- The fixed half of the right hinge of a floor cleaning robot's hood. It also ties the hinge to the lower end of the hood's gas strut.
- Datum: the hinge axis, which runs crosswise, and the robot's centre plane.
- The hood's arm has its inner face 214 mm from the centre plane. The hinge screw has a 6 mm shoulder.
- The strut's M8 stud sits 207 mm ahead of the axis and 162 below it. It also clamps a deck bracket whose outer face is 210.5 from the centre plane.
- The body's rear wall, 2 mm steel, has its inner face 2 mm behind the axis and ends 14 below it. Two M5 screws come through it from behind, 190 mm from the centre plane, 26 and 49 below the axis.
- With the hood open, someone may lean on it. The strut then pulls the stud with 500 N, up and rearward at 46 degrees, along a line 227 from the centre plane. The hinge takes the same force the other way.
- 500 a year.

Strut and hinge pull against each other with 500 N, and the thin rear wall shouldn't carry that. One plate joins both points, so most of the force closes inside it.

Between deck bracket and hood arm there are 3.5 mm, which a 3 mm plate fills with 0.5 to spare. The arm is about 45 wide at its narrowest. The strut's line passes 40 mm from the middle of that section: 500 × 40 / 1,012 = 20 MPa in the plate's own plane. The strut also acts 15 mm outside the plate's middle, which bends it sideways with 500 × 15 / 67.5 = 111 MPa, even if the bracket took none. With the pull itself that makes about 135 MPa, and S355 leaves a margin of 2.6.

At the rear the plate turns in as a flange, 35.5 × 46 mm, flat on the wall, with two 6.4 mm holes for press-in nuts. Above the wall's edge a small eye carries the hinge. It is laser cut, folded once and powder coated with all four holes plugged: a coat of 0.07 mm would close the 6.1 mm hinge hole to 5.96, and the screw's 6 mm shoulder would not go in. The nuts are pressed in afterwards.

The part in OpenSCAD (millimetres):

```openscad
/*
Right hinge leaf, drawn as the left one and mirrored.

x runs to the robot's left from its centre plane, y to its tail, z up from the floor. The hinge axis lies at y = 319, z = 444.
*/

$fn = 96;

CLINCH_HOLE = 6.4;
BODY_PLAN = [239, -322, 323, 52, 14];
HINGE_Y = 319;
HINGE_Z = 444;
LEAF_X = 210.5;
LEAF_SCREWS = [[190, 395], [190, 418]];
STRUT_FOOT = [112, 282];
REAR_T = 2;
PLATE_T = 3;
eps = 0.01;

function polar(radius, degrees, centre = [0, 0]) =
    centre + radius * [cos(degrees), sin(degrees)];

function unit(v) = v / norm(v);

// The arc of radius r at the corner here, between its neighbours.
function arc(before, here, after, r) =
    let (
        back = unit(before - here),
        on = unit(after - here),
        half = acos(back * on) / 2,
        centre = here + unit(back + on) * r / sin(half),
        first = here + back * r / tan(half) - centre,
        start = atan2(first.y, first.x),
        turn = sign(cross(on, back)) * (180 - 2 * half),
        steps = ceil($fn * abs(turn) / 360)
    )
    [for (i = [0:steps]) polar(r, start + turn * i / steps, centre)];

function flat(p) = [p[0], p[1]];

// A closed sketch through points, rounded where they have a radius (u, v, r).
module outline(points) {
    count = len(points);
    polygon([
        for (k = [0:count - 1])
            let (p = points[k])
            each len(p) < 3
                ? [p]
                : arc(flat(points[(k + count - 1) % count]), flat(p),
                      flat(points[(k + 1) % count]), p[2])
    ]);
}

// Sketches in y and z; extrudes to the left.
module lengthwise(x, amount) {
    translate([x, 0, 0])
        rotate([90, 0, 90])
            linear_extrude(amount)
                children();
}

// Its long arm reaches to the strut's foot, so that the pull of the open stop stays out of the body's thin walls.
module left_hinge_leaf() {
    wall = BODY_PLAN[2] - REAR_T;
    low = 383;
    high = 429;
    front = wall - 24;
    eye = [for (turn = [165, 265])
        let (p = polar(34, turn, STRUT_FOOT)) [p.x, p.y, 20]];

    difference() {
        union() {
            // Bends have an inside radius of PLATE_T.
            translate([0, 0, low])
                linear_extrude(high - low)
                    outline([
                        [LEAF_X + PLATE_T, front],
                        [LEAF_X + PLATE_T, wall, 2 * PLATE_T],
                        [178, wall],
                        [178, wall - PLATE_T],
                        [LEAF_X, wall - PLATE_T, PLATE_T],
                        [LEAF_X, front]
                    ]);

            lengthwise(LEAF_X, PLATE_T)
                difference() {
                    outline([
                        [front, low],
                        [wall - 9, low],
                        [wall - 9, high + 3],
                        [HINGE_Y + 7, HINGE_Z - 5, 7],
                        [HINGE_Y + 7, HINGE_Z + 7, 7],
                        [HINGE_Y - 9, HINGE_Z + 7, 7],
                        [front, high + 9],
                        each eye
                    ]);
                    translate([HINGE_Y, HINGE_Z]) circle(d = 6.1);
                    translate(STRUT_FOOT) circle(d = 8.1);
                }
        }

        for (p = LEAF_SCREWS)
            translate([p[0], wall + eps, p[1]])
                rotate([90, 0, 0])
                    cylinder(d = CLINCH_HOLE, h = PLATE_T + 2 * eps);
    }
}

mirror([1, 0, 0]) left_hinge_leaf();
```
